A robot's flat deck overhangs its welded tub, and this rim under the deck hides the seam and sheds drips past it. The deck is 4 mm aluminium sheet, 388 x 830 mm with 44 mm corners; the tub below is 380 x 822 mm with 40 mm corners, on the same centre, and its top edge lies 6 mm below the deck's top. A front window in the tub begins 18.5 mm below the deck's top, and the tyres run 199 mm from the centreline. The rim carries no load beyond handling when the deck is lifted off. It must leave the tub room for its welding error. Yearly need: 60.

The rim has to follow the deck's outline and reach below the tub's top edge without covering the window. A strip 11 mm deep ends 15 mm below the deck's top. It overlaps the tub by 9 mm and stays 3.5 mm above the window.

I make it from 1.5 mm 5052, which welds well to the deck. The overhang is 4 mm, so this thickness leaves 2.5 mm all round for a tub that has pulled in welding. A strip of the deck's own 4 mm would leave nothing.

It is one laser-cut strip about 2.36 m long, rolled at the four 44 mm corners and closed by a single weld at the rear. The outside is flush with the deck, so the joint can be ground smooth and both powder coated as one piece. It also keeps 5 mm from the tyres.

The model, in FreeCAD:

```python
"""Deck edge. One strip, rolled at four corners and welded under the deck's rim.

z = 0 is the deck's top. y = 0 lies midway between the robot's axles, so the centre of deck and tub is at y = 11.
"""

import FreeCAD as App
import Part
from FreeCAD import Vector

TUB_W = 380
TUB_L = 822
TUB_Y = 11
TUB_R = 40
DECK_T = 15
DECK_SKIN = 4
DECK_OVER = 4
DECK_LIP = 1.5  # leaves 2.5 all round the welded tub


def slab(z, w, h, t, r, at):
    """Extrudes a rectangle with corner radius r."""
    x, y = at
    box = Part.makeBox(w, h, t, Vector(x - w / 2, y - h / 2, z))
    return box.makeFillet(r, [e for e in box.Edges if e.BoundBox.ZLength > t / 2])


DECK_W, DECK_L, DECK_R = TUB_W + 2 * DECK_OVER, TUB_L + 2 * DECK_OVER, TUB_R + DECK_OVER

edge = slab(-DECK_T, DECK_W, DECK_L, DECK_T - DECK_SKIN, DECK_R, (0, TUB_Y))
edge = edge.cut(slab(-DECK_T, DECK_W - 2 * DECK_LIP, DECK_L - 2 * DECK_LIP, DECK_T, DECK_R - DECK_LIP, (0, TUB_Y)))

result = edge
Part.show(result)
```
